The fuselage core of a camera quadcopter joins four rotor arms, two side braces and the nose, and houses the electronics. Datum: amid the rotors, on the arms' underside; x left, y to the tail, z up, in mm.

- Arms: tongues at x ±3 to ±22, y ±92 to ±105, z 6.6 to 18; M3 screws from below at (±11.5, ±100.5) and (±17.5, ±96.5).
- Braces: tongues 46 wide and 12 high, x ±43 to ±56.5; three M3 screws and a 4 mm peg each.
- A flat belly plate closes z = 0.
- Cover and flanks: 7.4 mm bosses at (±14.5, -72), (±17.8, 54), (±29, -34.5), (±29, 38).
- Nose cheeks: inner faces at x ±12. Between them a camera cradle turns about y -134, z 17; its rear reaches 18 mm from there.
- Tail: XT90 socket, back at (0, 114, 2.8). Its holder is fixed from behind by M3 screws at x ±16.5, z 13.5 and x ±14.5, z 2.8.
- Battery: 44 wide, under the belly plate, top at z -6.3; it can slide aft in its straps.
- Speed controller 62 x 52, fitted from above after the belly plate.
- Each motor, at (±112, ±101), lifts up to 25 N.
- Outdoors, dry; 150 a year.

Each arm pries at its socket with up to 25 N x 90 mm = 2.25 N m, and uneven thrust twists the whole body. So the frame is a box: side walls, a 2.4 mm deck, and the belly plate as its floor. The deck has one hatch, because the boards must go in from above. Along it, from y -35 to 88.5, the box is open and several times softer in twist; there the frame leans on the side braces, each of which ties a front and a rear motor to the hub.

It is powder printed in PA12, standing on its underside, so layers run round the walls and loose powder falls out of the open bay. At 150 a year that avoids a large mould.

The bay stops at y ±88.5. The ends stay thick there, and each arm's tongue lies on a 6.6 mm floor with 0.2 mm of play at its sides. At the tail the arches for the two power wires leave only 1 mm of that floor above each wire; there the walls before and behind the tongues, 3.3 and 8.8 mm thick, carry the bending. Over each brace's tongue runs a beam 6 mm deep, which holds the inserts for its screws and the hole for its peg. The covers' bosses stand 1 mm deep in round sockets. At the nose, a chin and two horns, 24 mm wide, give the cheeks their seats.

CAD program (FreeCAD, mm):

```python
"""Centre frame. The fuselage's walls and deck, with a socket for each arm and brace."""

import math
import FreeCAD as App
import Part
from FreeCAD import Vector

DEPTH = 18  # of arms, braces and centre frame
GAP = 0.2  # between prints that go into each other
LEAD_IN, EDGE = 0.5, 0.8  # chamfers: on what goes into another piece, and round the inlets' mouths
M3_CLEAR = 3.4
INSERT_D, INSERT_L, LONG_INSERT_L = 4, 4, 5.7  # M3 heat-set inserts
PEG_D, PEG_L = 4, 2  # they locate one piece on another
ROOT_X, ROOT_Y, ROOT_Z = 3, (92, 105), 6.6  # the arm's tongue
ROOT_SCREWS = [(11.5, 100.5), (17.5, 96.5)]
TONGUE_X, TONGUE_W, TONGUE_H = 43, 46, 12  # the brace's tongue is as wide as the hub's side
TONGUE_SCREWS, TONGUE_PEG = [(49, -19), (46.5, 0), (49, 19)], (52.5, 0)
HALF_W, HALF_L, HUB_X = 22, 114, 56.5
HULL = [(HALF_W, -HALF_L), (HALF_W, -70), (30, -51), (HUB_X, -23), (HUB_X, 23), (HALF_W, 59.5), (HALF_W, HALF_L)]
WALL, HUB_WALL, BAY_L = 3.5, 7, 88.5
BAY = [(13.5, -BAY_L), (13.5, -68), (30, -51), (HUB_X - HUB_WALL, -51), (HUB_X - HUB_WALL, 56), (HALF_W, 56), (16, 62), (16, BAY_L)]
DECK_T, HATCH = 2.4, [(22, -35), (34.5, -25), (34.5, 25), (13.5, 32), (13.5, 55), (16, 58), (16, BAY_L)]
BELLY_L, END_DROP = 106.5, 4  # the plate lies between the frame's deeper ends
BELLY_PEGS = [(0, -98), (0, 98)]
FLANK_SCREWS = [(29, -34.5), (29, 38)]
POSTS = [(14.5, -72), (17.8, 54)]  # the cover's posts
BOSS_D, BOSS_SINK, BOSS_PLAY, SOCKET_D = 7.4, 1, 0.8, 10.4  # the covers' bosses stand in sockets of the frame
CHIN_L, CHIN_H, HORN_Y, HORN_TOP = 8, 5, (-116, -107), 28.2  # the cheeks are screwed to chin and horns
INLET, INLET_D = (49, -31, 9), 8
OUTLET = (66, 10)  # behind the flank's vents
STOP_X, STOP_L, STOP_DROP = (11, 18), 5, 12  # two lugs end the battery's travel aft
CHEEK_X = 12
CHEEK_SCREWS = [(-111.5, 23), (-118, 0.5)]
PIVOT = (-134, 17)
CLAMP_R = 13.5
CLAMP_D = 9
TAIL_SCREW = (16.5, 13.5)
XT90_W = 21
XT90_H = 10.3
XT90_PITCH = 11
WIRE_D, WIRE_Z = 5.4, 2.8  # 10 AWG; the wires run straight from the solder cups
FORK_L = 8
FORK_SCREW = (14.5, WIRE_Z)
ROTORS = {"rear left": (1, 1, 30, 1), "front right": (-1, -1, -1, 1), "front left": (1, -1, 61, -1), "rear right": (-1, 1, 30, -1)}
CAP_D = 12.5
CAP_Y = 32
CAP_Z = 11
SADDLE_Y, SADDLE_W, SADDLE_L, SADDLE_Z, TIE_Z = 46, 7, 8, (1.3, 5.4), 2.7  # the capacitor is tied to it
RIB_Y, RIB_H, RIB_WIRE = (52.4, 55.4), 13, (6.5, 3.8)  # it carries the saddle, and holds the power wires down
TIE_W = 2.5
SIDES = (1, -1)
FLAT = App.Placement()


def both_sides(points):
    return [(s * x, y) for s in SIDES for x, y in points]


def symmetric(half):
    return half + [(-x, y) for x, y in reversed(half)]


def grown(points, grow):
    """The corners of a counterclockwise polygon, grown or shrunk."""
    corners = [Vector(x, y, 0) for x, y in points]
    moved = []
    for i, p in enumerate(corners):
        a = (p - corners[i - 1]).normalize()
        b = (corners[(i + 1) % len(corners)] - p).normalize()
        k = grow / (1 + a.dot(b))
        moved.append((p.x + k * (a.y + b.y), p.y - k * (a.x + b.x)))
    return moved


def outline(points, radius=0, beyond=0):
    """A polygon, with round corners where |y| is greater than beyond."""
    corners = [Vector(x, y, 0) for x, y in points]
    turns = []
    for i, p in enumerate(corners):
        if not radius or abs(p.y) <= beyond:
            turns.append([p])
            continue
        a = (corners[i - 1] - p).normalize()
        b = (corners[(i + 1) % len(corners)] - p).normalize()
        half = a.getAngle(b) / 2
        reach = radius / math.tan(half)
        middle = p + (a + b).normalize() * (radius / math.sin(half) - radius)
        turns.append([p + a * reach, middle, p + b * reach])
    edges = []
    for i, turn in enumerate(turns):
        edges.append(Part.LineSegment(turns[i - 1][-1], turn[0]).toShape())
        if len(turn) == 3:
            edges.append(Part.Arc(*turn).toShape())
    return Part.Face(Part.Wire(edges))


def prism(face, start, end, plane=FLAT):
    """Extrudes a face between two heights over a plane."""
    solid = face.translated(Vector(0, 0, start)).extrude(Vector(0, 0, end - start))
    return solid.transformed(plane.toMatrix())


def block(xs, ys, zs):
    return Part.makeBox(*(abs(b - a) for a, b in (xs, ys, zs)), Vector(min(xs), min(ys), min(zs)))


def rounds(places, d, start, end, plane=FLAT):
    """Round bosses, or holes, between two heights over a plane."""
    return [
        Part.makeCylinder(d / 2, abs(end - start), Vector(x, y, min(start, end))).transformed(plane.toMatrix())
        for x, y in places
    ]


def rounded_box(w, h, radius, at=(0, 0)):
    x, y = at
    return outline([(x - w / 2, y - h / 2), (x + w / 2, y - h / 2), (x + w / 2, y + h / 2), (x - w / 2, y + h / 2)], radius)


def spigot(face, start, end, plane=FLAT, lead=LEAD_IN):
    """A prism to be added to a piece, with a chamfer at its end."""
    part = prism(face, start, end)
    tip = [e for e in part.Edges if abs(e.CenterOfMass.z - end) < 1e-4]
    return part.makeChamfer(lead, tip).transformed(plane.toMatrix())


def bores(places, d, mouth, end, plane=FLAT, lead=LEAD_IN):
    """Holes with a lead-in at their mouth."""
    radii = (d / 2 + lead, d / 2) if end > mouth else (d / 2, d / 2 + lead)
    base = mouth if end > mouth else mouth - lead
    cones = [Part.makeCone(*radii, lead, Vector(x, y, base)).transformed(plane.toMatrix()) for x, y in places]
    return rounds(places, d, mouth, end, plane) + cones


def insert_holes(places, mouth, end, plane=FLAT, length=INSERT_L):
    """The insert stops on a step, and the screw's tip and the melt go on past it."""
    holes = bores(places, INSERT_D, mouth, mouth + math.copysign(length, end - mouth), plane, 0.3)
    return holes + rounds(places, M3_CLEAR, mouth, end, plane)


def circle(at, d):
    return Part.Face(Part.Wire([Part.makeCircle(d / 2, Vector(*at, 0))]))


def upright(at, heading):
    """The upright plane through a point whose x runs along the heading."""
    turn = App.Rotation(Vector(0, 0, 1), heading) * App.Rotation(Vector(1, 0, 0), 90)
    return App.Placement(Vector(*at[:2], 0), turn)


# Heights over ALONG run toward the nose
ACROSS = App.Placement(Vector(0, 0, 0), App.Rotation(Vector(1, 1, 1), 120))
ALONG = App.Placement(Vector(0, 0, 0), App.Rotation(Vector(1, 0, 0), 90))
ARM_SCREWS = [(s * x, e * y) for s, e, _, _ in ROTORS.values() for x, y in ROOT_SCREWS]
BRACE_SCREWS = both_sides(TONGUE_SCREWS)
LONG_SCREWS = both_sides(FLANK_SCREWS) + both_sides(POSTS)


def hull_plan(grow=0):
    return outline(grown(symmetric(HULL), grow), 3.5, BAY_L)


def wire_arches(x, z, start, end):
    """Open below: the wire is laid in before the belly plate goes on."""
    r = WIRE_D / 2 + GAP
    spring = z + (WIRE_D + GAP) / 2 - r
    arches = []
    for cx in (x, -x):
        left, right = Vector(cx - r, spring, 0), Vector(cx + r, spring, 0)
        arc = Part.Arc(left, Vector(cx, spring + r, 0), right).toShape()
        legs = Part.makePolygon([right, Vector(cx + r, -1, 0), Vector(cx - r, -1, 0), left])
        arches.append(prism(Part.Face(Part.Wire([arc] + legs.Edges)), start, end, ALONG))
    return arches


frame = prism(hull_plan(), -END_DROP, DEPTH)
bay = prism(hull_plan(-WALL), 0, DEPTH - DECK_T).common(prism(outline(symmetric(BAY), 1), 0, DEPTH - DECK_T))
frame = frame.cut(block((-HUB_X, HUB_X), (-BELLY_L - GAP, BELLY_L + GAP), (-END_DROP, 0)))
frame = frame.cut(bay)
frame = frame.cut(prism(outline(symmetric(HATCH), 1), 0, DEPTH))
# A beam over each brace's tongue, from wall to wall
beams = prism(hull_plan(), TONGUE_H, DEPTH).cut(prism(rounded_box(2 * TONGUE_X, 3 * HALF_L, 1), TONGUE_H, DEPTH))
frame = frame.fuse(beams).removeSplitter()

cuts, ribs = [], []
for s in SIDES:
    cuts.append(block((s * TONGUE_X, s * HUB_X), (-TONGUE_W / 2 - GAP, TONGUE_W / 2 + GAP), (0, TONGUE_H)))
    for e in SIDES:
        cuts.append(block((s * (ROOT_X - GAP), s * HALF_W), (e * (ROOT_Y[0] - GAP), e * (ROOT_Y[1] + GAP)), (ROOT_Z, DEPTH)))
    for x, y in FLANK_SCREWS:
        ribs.append(block((s * (x - 1), s * (x + 1)), (y, math.copysign(50.5, y)), (0, DEPTH)))
    mouth = upright((s * INLET[0], INLET[1]), s * 46.6)
    cuts += bores([(0, INLET[2])], INLET_D, 0, -9, mouth, EDGE)
    cuts += rounds([(0, INLET[2])], INLET_D + 2 * EDGE, 0, 1, mouth)
cuts += rounds([OUTLET], INLET_D, -HALF_W, HALF_W, ACROSS)
frame = frame.cut(cuts).removeSplitter()
frame = frame.fuse(ribs).removeSplitter()
frame = frame.fuse(rounds(LONG_SCREWS, BOSS_D, 0, DEPTH)).removeSplitter()
frame = frame.fuse(rounds(LONG_SCREWS, SOCKET_D, DEPTH - DECK_T - BOSS_SINK, DEPTH)).removeSplitter()
frame = frame.cut(rounds(LONG_SCREWS, BOSS_D + BOSS_PLAY, DEPTH - BOSS_SINK, DEPTH))

# The rib behind the capacitor, and its saddle
frame = frame.fuse([
    block((-25.5, 25.5), RIB_Y, (0, RIB_H)),
    block((-SADDLE_W / 2, SADDLE_W / 2), (SADDLE_Y - SADDLE_L / 2, RIB_Y[0]), SADDLE_Z),
]).removeSplitter()
cuts = wire_arches(*RIB_WIRE, -RIB_Y[1], -RIB_Y[0])
cuts.append(block((-SADDLE_W / 2, SADDLE_W / 2), (SADDLE_Y - TIE_W / 2 - 0.5, SADDLE_Y + TIE_W / 2 + 0.5), (0, TIE_Z)))
cuts += rounds([(0, CAP_Z)], CAP_D + GAP, -RIB_Y[0], -CAP_Y, ALONG)
cuts += rounds(ARM_SCREWS, M3_CLEAR, 0, DEPTH)
cuts += rounds(LONG_SCREWS, 3 + BOSS_PLAY, 0, DEPTH)
cuts += insert_holes(BRACE_SCREWS, DEPTH, TONGUE_H, length=INSERT_L)
cuts += bores(both_sides([TONGUE_PEG]), PEG_D + 2 * GAP, TONGUE_H, TONGUE_H + PEG_L + GAP, lead=0.3)
frame = frame.cut(cuts).removeSplitter()
frame = frame.fuse([spigot(circle(peg, PEG_D), 0, -PEG_L) for peg in BELLY_PEGS]).removeSplitter()

# Nose: chin and horns, between which the camera's lead lies; the chin clears the cradle's swing
chin = spigot(rounded_box(2 * CHEEK_X, CHIN_H + END_DROP, 0.6, (0, (CHIN_H - END_DROP) / 2)), HALF_L, HALF_L + CHIN_L, ALONG)
chin = chin.cut(rounds([PIVOT], 2 * CLAMP_R + CLAMP_D + 1, -CHEEK_X, CHEEK_X, ACROSS))
horns = spigot(rounded_box(2 * CHEEK_X, HORN_TOP - DEPTH + 1, 0.6, (0, (HORN_TOP + DEPTH - 1) / 2)), -HORN_Y[1], -HORN_Y[0], ALONG)
frame = frame.fuse([chin, horns]).removeSplitter()
cuts = [
    block((-3, 3), HORN_Y, (DEPTH, HORN_TOP)),
    block((-3, 3), (HORN_Y[0], -HALF_L), (CHIN_H, DEPTH)),
]
for s in SIDES:
    cuts += insert_holes(CHEEK_SCREWS, s * CHEEK_X, s * (CHEEK_X - 7), ACROSS, LONG_INSERT_L)
frame = frame.cut(cuts).removeSplitter()

# Tail: the ways for the power wires and the pigtails, the room for the solder cups, the sill under the socket, and the battery's stops
cuts = wire_arches(XT90_PITCH / 2, WIRE_Z, -BELLY_L - GAP, -BAY_L)
cuts.append(prism(rounded_box(XT90_PITCH + 7.4, 7.4, 3, (0, WIRE_Z)), -HALF_L, -BELLY_L + GAP, ALONG))
cuts.append(block((-1.6, 1.6), (BAY_L, HALF_L), (12, DEPTH)))
tail = [block((-XT90_W / 2, XT90_W / 2), (HALF_L, HALF_L + FORK_L), (-END_DROP, WIRE_Z - XT90_H / 2))]
for s in SIDES:
    stop = rounded_box(STOP_X[1] - STOP_X[0], STOP_L, 1.5, (s * sum(STOP_X) / 2, BELLY_L + GAP + STOP_L / 2))
    tail.append(spigot(stop, -END_DROP, -STOP_DROP, lead=1))
cuts += insert_holes(both_sides([TAIL_SCREW, FORK_SCREW]), -HALF_L, -HALF_L + 7, ALONG, LONG_INSERT_L)
frame = frame.fuse(tail).removeSplitter()
frame = frame.cut(cuts).removeSplitter()

result = frame
Part.show(result)
```
